Side rail and keel in one: that is the aim for this part of a ball shooter built by pupils. Each product takes four, so 40,000 a year.

As a keel, it stands on edge under the deck and ties the two hand grips together. Each end takes two M3 bolts, 10 mm apart in height; the two pairs are 90 mm apart. Two keels share a pull of 40 N between the hands, which acts 31 mm below their axis.

As a side rail, it keeps 40 mm balls on a sloping floor. Brackets hold it with M3 screws 9.4 and 19.4 mm above that floor. Measured from its top pair, further pairs come at 70 and 80 mm on one side of the chute and at 60 on the other, where an arm is also bolted at 30 in the upper row. It should touch the ball near its middle height, 20 mm.

Every fastening here lies in one of two rows 10 mm apart, and the keel fixes the length at 90 mm between end holes. That gives ten holes in each row. There is no middle row, because nothing would use it.

I take 1.6 mm FR4 laminate, drilled 3.2 mm and routed to 98.5 x 18.5 mm with 4 mm corners. Set on the floor's brackets, it reaches from about 5 to 24 mm above the floor, so the ball touches it at 20.

On edge, the thin plate makes a stiff keel. The pull gives 40 x 31 = 1,240 N mm, or 620 for each. Through a pair of holes the section modulus is 62.6 mm³, so bending gives 10 MPa, and the direct pull adds 1. A separate, heavier keel would be one more part to make for no gain.

The model, in OpenSCAD:

```openscad
// Rail, lying flat: the origin is the middle of its underside, x runs along it.
// In the chute its middle line is 14.4 mm above the floor, and its top pair of holes is at x = 45.

$fn = 96;

PITCH = 10;  // hole grid; this plate has no extra row on its middle lines
HOLE = 3.2;  // for M3
PLATE = 1.6;  // circuit-board laminate
BORDER = 8.5;  // a plate is so much longer and wider than its field of holes
RAIL_GRID = [10, 2];
RAIL_CORNER = 4;

// Places of a row of holes about its middle.
function row(count, pitch = PITCH) =
    [for (k = [0 : count - 1]) (k - (count - 1) / 2) * pitch];

module plate(grid, corner) {
    size = [for (count = grid) (count - 1) * PITCH + BORDER];

    linear_extrude(PLATE)
        difference() {
            offset(r = corner)
                square([size.x - 2 * corner, size.y - 2 * corner], center = true);
            for (x = row(grid.x), y = row(grid.y))
                translate([x, y])
                    circle(d = HOLE);
        }
}

plate(RAIL_GRID, RAIL_CORNER);
```
